Two M5 screws from a busway joint, coming down through the 44 mm slot between two aluminium rails, need something to hold in that passes 500 N of push or pull to the rails and also bonds them to earth. Measured from the front face of the end cap (4 mm thick) and from the centre plane, the M5 screws are at 21 mm and ±15 mm; two M4 screws come down through the rails at 43 mm and ±28 mm. The rails' undersides are flat from 22 to 34 mm off centre and lie 5.5 mm above the housing's roof, and the part slides in from the open end before the cap goes on. Annual need: 20,000.

The part needs threads, strength and a conducting face in 5.5 mm of height. Mild steel S235, 5 mm thick, gives M5 one diameter of thread and M4 a little more, and leaves 0.5 mm to slide it in. It is blanked from strip, drilled, tapped, tumbled and zinc plated.

At 67 mm wide it reaches 11.5 mm under each rail and stays on the flat. It starts 5 mm from the datum, just behind the cap.

The main body ends at 36 mm. Two ears, 11 mm wide, run on to 49.5 mm to take the M4 screws, which draw the plate up against the rails. Each ear passes 250 N through (11 − 4) × 5 = 35 mm², only 7 MPa. Corners have a 2.5 mm radius.

The part in FreeCAD (millimetres):

```python
"""Coupling plate. Origin: in the end cap's front face. The two M4 screws draw it up against the bare underside of the rails, so it carries
the run's pull and the housing's earth. The joint pack's two screws, ISO metric M5, go into it."""

import FreeCAD as App
import Part
from FreeCAD import Vector

PLATE_W, PLATE_FROM, PLATE_TO, PLATE_T, PLATE_R = 67, 5, 36, 5, 2.5
PLATE_HOLES, PLATE_HOLE_Y, PLATE_THREAD = 30, 21, 5
LUG_X = 28
LUG_Y = 43
LUG_SCREW_D = 4
EAR_W = PLATE_W - 2 * LUG_X  # the plate's ears reach back to the M4 screws
ENDS = (-1, 1)


def mirrored(half):
    return [(-x, z) for x, z in reversed(half)]


def both_sides(half):
    """A closed outline from its right half."""
    return half + mirrored(half)


EAR_TO = LUG_Y + EAR_W / 2 + 1
PLATE_OUTLINE = both_sides([(PLATE_W / 2, PLATE_FROM), (PLATE_W / 2, EAR_TO), (PLATE_W / 2 - EAR_W, EAR_TO), (PLATE_W / 2 - EAR_W, PLATE_TO)])
PLATE_THREADS = [(side * x, y, size) for side in ENDS for x, y, size in ((PLATE_HOLES / 2, PLATE_HOLE_Y, PLATE_THREAD), (LUG_X, LUG_Y, LUG_SCREW_D))]

outline = Part.makePolygon([Vector(x, y, 0) for x, y in PLATE_OUTLINE + PLATE_OUTLINE[:1]])
plate = Part.Face(outline).extrude(Vector(0, 0, PLATE_T))
plate = plate.makeFillet(PLATE_R, [edge for edge in plate.Edges if edge.BoundBox.ZLength > PLATE_T / 2])
for x, y, size in PLATE_THREADS:
    plate = plate.cut(Part.makeCylinder(size / 2, PLATE_T, Vector(x, y, 0)))

result = plate
Part.show(result)
```
